A robot arm's shoulder turns as a drum around a strain wave reducer. This part closes the drum's open end and carries the reducer's torque into it: 107 Nm at peak, both ways.

Take the drum's end face as datum. The drum is 83 mm outside and 71 mm inside. It has eight M3 threads on a 77 mm circle, the first at 0 degrees, and two 3 mm dowels on the same circle at 100 and 280 degrees, which stand out by 4 mm. Angles count clockwise as seen from outside. Eight 6.8 mm screwdriver ways on a 71 mm circle, the first at 22.5 degrees, cut into the drum's bore and end face. The reducer's ring has a flat face of 70 mm, 3 mm inside the datum, with sixteen 3.4 mm holes on a 62 mm circle. Its pilot, 53.95 mm in diameter and 2 mm long, points toward us and must run true to the drum. A screw head on the axis ends 1.8 mm inside the datum.

Rain and hosing from outside; 60 a year.

The reducer must run true to the drum, so this is a turned part. Its 70.95 mm spigot sits in the drum with 0.05 mm of play; the two dowels, with only 0.02 mm, centre it. So the dowel holes are reamed with a driven tool in the same chucking that cuts the spigot and the 54 mm recess for the reducer's pilot.

The spigot is 3 mm long and meets the reducer's face. Sixteen M3 threads take its screws. They end blind, with 2.3 mm left under the drill, so the outside stays closed. The recess goes 2 mm past the datum, well clear of the screw head on the axis, and leaves a 3 mm wall.

Eight M3 screws clamp the 5 mm flange. I let the two dowels carry the full peak: 107 / 0.0385 / 2 = 1,390 N each. Over 4 mm of length that presses on the aluminium with 116 MPa, which 6061-T6 bears. Their holes have 0.02 mm of play, so the cap slides on. The screws' friction takes up that play in normal use.

The screw and dowel holes pass through the flange and lead water to the joint. So the flange's inner face is wetted with anaerobic sealant before the cap goes on.

The part in build123d (millimetres):

```python
"""Drum cap. The drum's end face lies at z = -29, and the outside is toward -Z."""

from math import acos, cos, dist, radians, sin, tan
from build123d import *

CUT = Mode.SUBTRACT
ADD = Mode.ADD
LEAD = -0.5  # third value of a corner: a radius, or if negative a chamfer; this one is the usual lead-in
SLIDE = 0.02  # play of a dowel in the piece that slides over it
PITCH = {2: 0.4, 2.5: 0.45, 3: 0.5, 4: 0.7, 5: 0.8, 6: 1.0}  # ISO 261 coarse
CLEAR = {2: 2.4, 2.5: 2.9, 3: 3.4, 4: 4.5, 5: 5.5, 6: 6.6}  # ISO 273 medium


def polar(r, angle, x=0.0, y=0.0):
    return x + r * cos(radians(angle)), y + r * sin(radians(angle))


def circle_of(pcd, count, first=0.0, at=(0, 0)):
    return [polar(pcd / 2, first + 360 * k / count, *at) for k in range(count)]


SPLINE_SCREWS = circle_of(62, 16)
DRUM_SCREWS = circle_of(77, 8)
DRUM_DOWELS = circle_of(77, 2, 100)
DRUM_D = 83
DRUM_CAP = [(0, -34), (DRUM_D, -34, 1), (DRUM_D, -29), (70.95, -29), (70.95, -26, LEAD), (54, -26, -0.3), (54, -31), (0, -31)]


def segments(points):
    """The lines (a, b) and arcs (a, middle, b) of a closed outline whose corners carry a radius or a chamfer."""
    ends = []
    for k, (x, y, *edge) in enumerate(points):
        if not edge:
            ends.append([(x, y)])
            continue
        corner, size = Vector(x, y), edge[0]
        back, on = ((Vector(*q[:2]) - corner).normalized() for q in (points[k - 1], points[(k + 1) % len(points)]))
        half = acos(back.dot(on)) / 2
        reach = size / tan(half) if size > 0 else -size
        crown = [corner + (back + on).normalized() * (size / sin(half) - size)] if size > 0 else []
        ends.append([(p.X, p.Y) for p in (corner + back * reach, *crown, corner + on * reach)])
    out = []
    for here, following in zip(ends, ends[1:] + ends[:1]):
        out += [tuple(here)] * (len(here) > 1) + [(here[-1], following[0])] * (dist(here[-1], following[0]) > 1e-6)
    return out


def face_of(parts):
    face = Face(Wire([Edge.make_line(*s) if len(s) == 2 else Edge.make_three_point_arc(*s) for s in parts]))
    return face if face.normal_at().Z > 0 else -face


def outline(*points):
    return face_of(segments(points))


def disc(d, at=(0, 0)):
    return Pos(*at) * Face(Wire.make_circle(d / 2))


def pad(sketch, z0, z1, plane=Plane.XY, mode=ADD):
    """Extrudes one or several sketches between two heights over a plane."""
    sketches = sketch if isinstance(sketch, list) else [sketch]
    extrude([plane.offset(z0).location * f for s in sketches for f in s.faces()], z1 - z0, dir=plane.z_dir, mode=mode)


def pocket(sketch, z0, z1, plane=Plane.XY):
    pad(sketch, z0, z1, plane, CUT)


def turned(profile, at=((0, 0),), plane=Plane.XY, mode=ADD):
    """Revolves a profile of (diameter, z, edge) about the plane's normal at each point."""
    body = Solid.revolve(Plane.XZ.location * outline(*[(d / 2, *rest) for d, *rest in profile]), 360, Axis.Z)
    add([plane.location * Pos(*p) * body for p in at], mode=mode)


def hole(d, z0, z1, at=((0, 0),), plane=Plane.XY):
    pocket([disc(d, p) for p in at], z0, z1, plane)


def bore(steps, at=((0, 0),), plane=Plane.XY):
    """A stepped bore of (diameter, z, edge)."""
    turned([(0, steps[0][1]), *steps, (0, steps[-1][1])], at, plane, CUT)


def tapped(m, mouth, end, at=((0, 0),), plane=Plane.XY, spare=2):
    """A blind thread, with its tap drill some spare pitches deeper."""
    floor = end + spare * PITCH[m] * (1 if end > mouth else -1)
    bore([(m, mouth), (m, end), (m - PITCH[m], end), (m - PITCH[m], floor)], at, plane)


with BuildPart() as p:
    turned(DRUM_CAP)
    hole(CLEAR[3], -34, -29, DRUM_SCREWS)
    hole(3 + SLIDE, -34, -29, DRUM_DOWELS)
    tapped(3, -26, -30.7, SPLINE_SCREWS)

result = p.part
```
